A motion platform's table is a welded frame of aluminium tubes, 2,120 mm wide and 1,750 mm deep over its outer faces, and this plate closes its top and carries the deck panels. The edge tubes are 140 mm wide with 6 mm outside corner radii. The 15 mm deck panels are held from above by M8 countersunk screws, 25 mm long, at x = ±350, ±550 and ±850 mm from the centreline and at 40, 940 and 1,640 mm from the front edge. The payload is 500 kg, accelerated upward at 5 m/s². Weight counts, as all of this moves. Twelve are needed a year.

The plate has to weld to aluminium tubes and ride on a moving table, so it is 6061 as well. At 12 mm it weighs 2.12 × 1.75 × 0.012 × 2,700 = 120 kg; steel of that thickness would be almost three times as heavy. The thickness also gives the deck screws a useful thread: 25 mm less the 15 mm panel leaves 10 mm in the plate.

It covers the frame to its outer faces, so its edge meets the tubes' rounded corners in a groove that takes the weld. Long continuous beads would pull a plate this wide out of flat, so the front and rear edges are stitched. Twenty notches in each, 65 mm long and 6 mm deep, leave 38 mm lands between them for the beads.

The blank is laser-cut. The eighteen M8 holes are tapped after welding.

CAD program (FreeCAD, mm):

```python
"""Top plate."""

import FreeCAD as App
import Part
from FreeCAD import Vector

TABLE_W = 2120
TABLE_FRONT = -1090
TABLE_BACK = 660
TUBE_R = 6
TOP_T = 12
STITCHES, STITCH_PITCH, STITCH_GAP = 20, 103, 65
DECK_SCREW_YS = (-1050, -650, -150, 250, 550)
CENTRE_SCREWS = [(x, y) for x in (-350, 350) for y in DECK_SCREW_YS[::2]]
WING_SCREWS = [(x, y) for x in (550, 850) for y in DECK_SCREW_YS[::2]]


def flat_piece(outline, thickness, holes=(), corner=0):
    """A laser-cut plate; holes are (diameter, places)."""
    points = [Vector(x, y, 0) for x, y in outline]
    blank = Part.Face(Part.makePolygon(points + points[:1]))
    piece = blank.extrude(Vector(0, 0, thickness))
    if corner:
        uprights = [e for e in piece.Edges if e.BoundBox.ZLength > thickness / 2]
        piece = piece.makeFillet(corner, uprights)
    for d, places in holes:
        piece = piece.cut([Part.makeCylinder(d / 2, thickness, Vector(x, y, 0)) for x, y in places])
    return piece


def oblong(x0, x1, y0, y1):
    return [(x0, y0), (x1, y0), (x1, y1), (x0, y1)]


DECK_SCREWS = CENTRE_SCREWS + [(s * x, y) for s in (-1, 1) for x, y in WING_SCREWS]

plate = flat_piece(oblong(-TABLE_W / 2, TABLE_W / 2, TABLE_FRONT, TABLE_BACK), TOP_T, [(8, DECK_SCREWS)], 5)

stitch = flat_piece(oblong(-STITCH_GAP / 2, STITCH_GAP / 2, -TUBE_R, TUBE_R), TOP_T, corner=3)
stitches = [
    stitch.translated(Vector((i - (STITCHES - 1) / 2) * STITCH_PITCH, y, 0))
    for y in (TABLE_FRONT, TABLE_BACK)
    for i in range(STITCHES)
]

result = plate.cut(stitches)
Part.show(result)
```
